Background: a chain pulley on top of a lift ram turns each time a warehouse truck raises or lowers its forks. It needs a pin.

- The pulley is 41 mm wide. Its pressed-in bush, bronze lined with PTFE, is 40 mm long and made for a 35 mm pin.
- Two steel plates hold the pin. They are 10 mm thick and 42 mm apart, with 35.5 mm holes.
- The chain loads the pulley with 36 kN, always downward.
- The plates are welded, so their outer faces may stray by a few tenths.
- A dealer must be able to change pulley and bush with hand tools.
- The bush gets no grease.
- 200 pins a year.

The pin is both a beam and the running surface of a dry bush. I turn it from quenched and tempered 42CrMo4, then induction-harden and grind the shank, because a soft or rough pin would wear the PTFE lining.

The shank is 34.95 mm. Even if all 36 kN acted at the middle of the 52 mm between the plates' centres, bending would be 468 Nm, or 112 MPa. The bush sees 36,000 / (35 × 40) = 26 MPa.

One end has a head, 42 mm wide and 4 thick, too large for the 35.5 mm hole. The other has a groove for a standard 35 mm circlip, so the pin comes out with pliers and a drift.

From head to groove it measures 62.8 mm. The plates take 62 of that, and the remaining 0.8 mm absorbs what welding moves them. A chamfered end finds its way through the bush.

CAD program (build123d, mm):

```python
"""Yoke pin."""

from build123d import *

MAST_HALF = 345
FLANGE_T = 15
FLANGE_W = 70
WEB_T = 12
ROLLER_ROOM = 38
MIDDLE_Y = MAST_HALF - FLANGE_T - ROLLER_ROOM - WEB_T / 2
CUT_PLAY = 0.5
END_PLAY = 0.8
HEAD_T = 15
CHAIN_Y = 250
PULLEY_W = 41
PULLEY_PIN = 35
PULLEY_LUG_T = 10
PIN_HEAD_T = 3
YOKE_T = 10
YOKE_GAP = PULLEY_W + 1
EYE_W = 30
EYE_LUG_T = 15
CIRCLIP = {25: (23.9, 1.2, 32), 35: (33, 1.5, 44)}  # DIN 471: groove, thickness, outside


def outline(corners):
    """A face through corners (x, y) or (x, y, radius)."""
    face = Face(Wire.make_polygon([c[:2] for c in corners]))
    for x, y, radius in (c for c in corners if len(c) > 2):
        face = face.fillet_2d(radius, [face.vertices().sort_by_distance((x, y, 0))[0]])
    return face if face.normal_at().Z > 0 else -face


def turned(profile):
    """Revolves corners (diameter, z) about Z."""
    revolve(Plane.XZ * outline([(c[0] / 2, *c[1:]) for c in profile]), Axis.Z)


EYE_HALF = EYE_W / 2 + CUT_PLAY + EYE_LUG_T
HEAD_Y = MIDDLE_Y + FLANGE_W / 2
PULLEY_LUG_Y = CHAIN_Y - PULLEY_W / 2 - 0.5 - PULLEY_LUG_T
MAIN_PIN_Y = PULLEY_LUG_Y + PIN_HEAD_T
YOKE_HALF = YOKE_GAP / 2 + YOKE_T
EYE_GRIP, MAIN_GRIP, YOKE_GRIP = (grip + END_PLAY for grip in (2 * EYE_HALF, HEAD_Y + HEAD_T - MAIN_PIN_Y, 2 * YOKE_HALF))
stock = 0
diameter = PULLEY_PIN
grip = YOKE_GRIP
head_d = 42
head_l = 4
stock = stock

groove, clip, _ = CIRCLIP[diameter]
shank, end = diameter - 0.05 + stock, grip + clip + 2.6
with BuildPart() as part:
    turned([(0, -head_l), (head_d - 2, -head_l), (head_d, 1 - head_l), (head_d, 0), (shank, 0), (shank, grip), (groove, grip), (groove, grip + clip + 0.1),
            (shank, grip + clip + 0.1), (shank, end - 0.8 - stock / 2), (shank - 1.6 - stock, end), (0, end)])

result = part.part
```
